- The nose of a tracked robot has a curved plastic shoe that backs the belt beside the idler wheel. This part holds the shoe and moves with the idler when the belt is tensioned.
- Datum: idler axle on the side plate's outer face; angles from the direction of the drive axle.
- Clamped between that face and the idler holder's 66 mm flange by six M4 screws on a 32 mm circle, the first at 30°.
- The shoe's five bosses, 8 mm across, end level with the datum face, 59.5 mm from the axle at 100, 140, 180, 220 and 260°. Each takes a 2.9 mm tapping screw.
- The wheel's rim turns round it, 66.5 mm from the axle inside.
- Toward the drive axle, a tension screw bears on the flange's edge; don't stand out beyond it.
- Worst load: 245 N on the shoe, 30 mm inboard of the datum face.
- Wet grit; 40 a year.

All the fixings lie in one plane, so a flat plate does the job: 3 mm 7075-T6, laser-cut, tumbled and anodised. It needs no bend and no machining.

A 66 mm disc fills the clamped flange. From it five arms run out to the shoe's screws. Each tapers from a 14 mm radius at the axle to 5 mm at its screw, so the tips end 64.5 mm out and clear the turning rim by 2 mm.

The load tips the shoe with 245 N × 30 mm = 7.4 N m. When it comes from ahead, the middle arm and the two end ones take it as a couple of 150 N, 49 mm apart. At the disc's edge, 26.5 mm from its screw, the middle arm is 18.2 by 3 mm and sees 150 × 26.5 / 27.3 = 146 MPa. The alloy yields at about 500. Small fillets ease the corners between arms and disc. The 21 mm bore only saves weight.

The model, in CadQuery:

```python
"""Shoe carrier. Clamped under the idler holder, so that the nose shoe follows the idler when the belt is tensioned."""

import math
import cadquery as cq

CLEARANCE = {2.5: 2.9, 3: 3.4, 4: 4.5, 6: 6.6}
TUBE_PCD = 32
SPOKES = 18
NOSE_BOSSES = 5
NOSE_BOSS_PITCH = 2 * 360 / SPOKES
NOSE_PCD = 119
CARRIER_T, CARRIER_BORE, CARRIER_ARM = 3, 21, (14, 5)  # an arm's radii, at the axle and at its screw
IDLER_FLANGE_D = 66


def sin(degrees):
    return math.sin(math.radians(degrees))


def cos(degrees):
    return math.cos(math.radians(degrees))


def two_circles(r0, r1, distance):
    """The outline of a belt round a circle at the origin and another along +x."""
    lean = math.degrees(math.asin((r0 - r1) / distance))
    a, b = (r0 * sin(lean), r0 * cos(lean)), (distance + r1 * sin(lean), r1 * cos(lean))
    return (
        cq.Workplane("XY")
        .moveTo(*a)
        .threePointArc((-r0, 0), (a[0], -a[1]))
        .lineTo(b[0], -b[1])
        .threePointArc((distance + r1, 0), b)
        .close()
    )


NOSE_START = 180 - NOSE_BOSS_PITCH * (NOSE_BOSSES // 2)
NOSE_RAYS = [NOSE_START + NOSE_BOSS_PITCH * k for k in range(NOSE_BOSSES)]


def corners_at(body, radius):
    return body.edges("|Z").filter(lambda e: abs(math.hypot(e.Center().x, e.Center().y) - radius) < 0.01)


arm = two_circles(*CARRIER_ARM, NOSE_PCD / 2).extrude(CARRIER_T)

# the disc is turned so that its seam lies inside the middle arm
carrier = cq.Workplane("XY").circle(IDLER_FLANGE_D / 2).extrude(CARRIER_T).rotate((0, 0, 0), (0, 0, 1), 180)
for ray in NOSE_RAYS:
    carrier = carrier.union(arm.rotate((0, 0, 0), (0, 0, 1), ray))
carrier = corners_at(carrier, IDLER_FLANGE_D / 2).fillet(CARRIER_T / 2)

holes = (
    cq.Workplane("XY")
    .circle(CARRIER_BORE / 2)
    .polarArray(TUBE_PCD / 2, 30, 360, 6)
    .circle(CLEARANCE[4] / 2)
    .polarArray(NOSE_PCD / 2, NOSE_START, NOSE_BOSS_PITCH, NOSE_BOSSES, fill=False)
    .circle(CLEARANCE[3] / 2)
    .extrude(CARRIER_T)
)

result = carrier.cut(holes)
```
